In a packing robot, a single long member carries the force from an elbow to a wrist 700 mm away. Stainless castings at both ends reach 24 mm from each pivot towards it, and will be made to fit it. It runs parallel to the line between the pivots, 38 mm beside it. When the arm folds, it swings between the cheeks of a fork that stand 56 mm apart. It is pushed and pulled with 2,450 N, fully reversed for years, and side forces add a tenth to the stress. The joints to the castings are permanent, and a mild cleaner is used on the outside. The robot has one, so 150 a year.

The force runs 38 mm beside the member, so it bends it as well: 2,450 × 0.038 = 93 N m. A round tube takes that in any direction. Stainless 304 welds to the castings and stands the cleaner bare.

At 52 mm outside it passes the 56 mm fork with 2 mm to spare on each side. The wall is 3 mm. Bending gives 17 MPa and the direct force 5, so a full reversal is a range of 45, or 50 with the side forces. A butt weld backed by a spigot bears about 52. A wall of 1.5 mm would see 84 before the side forces.

The length is 700 − 2 × 24 = 652 mm. The ends are sawn square and left without a bevel. At 3 mm, filler can be welded through the whole wall into the casting's spigot, so the saw does all the shaping.

CAD program (build123d, mm):

```python
"""Lower tube B."""

from build123d import *

LOWER_ARM = 700
LOWER_D = 52
LOWER_WALL_B = 3  # sized for fatigue at the welded ends
LUG_HALF = 20
LUG_BLEND = 4
LUG_END_X = LUG_HALF + LUG_BLEND
LOWER_TUBE_L = LOWER_ARM - 2 * LUG_END_X
diameter = LOWER_D
wall = LOWER_WALL_B
length = LOWER_TUBE_L

with BuildPart() as tube:
    with BuildSketch(Plane.YZ):
        Circle(diameter / 2)
        Circle(diameter / 2 - wall, mode=Mode.SUBTRACT)
    extrude(amount=length)

result = tube.part
```
